- Fills the gap where a drone's boom leaves its plastic shell, to keep out spray and dust.
- Boom: round tube, 30 mm outside. Seen from above, it is square to the shell wall; the wall leans 3° inward, both up and down from the seam.
- Shell opening: 37 mm, concentric with the boom, formed by two half-round notches that meet at a 1 mm seam. The wall is 1.5 mm thick. Its outside rounds into the shell's floor, 24 mm below the boom's axis, with a radius of 5 mm.
- Datum: outer face of the shell wall at the seam. Inside, a clamp on the boom begins 14.5 mm from it. Outside, the boom is free.
- It goes on over the boom's end before the shell's upper half is fitted, and must stay put by itself.
- Load: vibration only.
- Sun, mist of crop chemicals, daily wiping.
- 960 a year.

The collar has to seal on a tube and in a split opening at once, and hold on with no fastener, so it is rubber. EPDM stands sun and water-based sprays. At 960 a year a simple two-plate press mould pays.

The bore is 29.1 mm, 3% under the tube, so it grips by its own stretch and can still be pushed along the boom. The spigot is 37 mm across to fill the opening and 10 mm long. That reaches well past the 1.5 mm wall and stops short of the clamp inside.

A rim of 44 x 3 mm stands outside the wall and covers the edges of both notches, including the ends of the seam. Where it touches the wall at the seam, its top still stands 1.2 mm off, as the wall leans away (22 mm x tan 3°), and its bottom 2 mm, as the wall there also rounds into the floor (19 mm x tan 3° + 5 - √(5² - 3²)). So the spigot does the sealing: stretched over the boom it swells to √(30² + 37² - 29.1²) = 37.7 mm, and presses on the 37 mm opening. The rim's outer edge is rounded by 1.5 mm. The mould parts under the rim, where the diameter steps, so neither half has an undercut.

The model, in build123d:

```python
"""Boom collar."""

from build123d import *

TUBE_D = 30
STRETCH = 0.03  # share by which a soft sleeve or clip is under the size of what it grips
COLLAR_D = 37
COLLAR_L = 10
COLLAR_RIM_D = 44
COLLAR_RIM_T = 3


def revolved(*profile):
    """A solid turned about z from (radius, z) points."""
    with BuildPart() as part:
        with BuildSketch(Plane.XZ):
            Polygon(*profile, align=None)
        revolve(axis=Axis.Z)
    return part.part


bore = TUBE_D * (1 - STRETCH) / 2
with BuildPart() as collar:
    add(revolved((bore, -COLLAR_L), (COLLAR_D / 2, -COLLAR_L), (COLLAR_D / 2, 0), (COLLAR_RIM_D / 2, 0), (COLLAR_RIM_D / 2, COLLAR_RIM_T), (bore, COLLAR_RIM_T)))
    fillet(collar.faces().sort_by(Axis.Z)[-1].outer_wire().edges(), COLLAR_RIM_T / 2)

result = collar.part
```
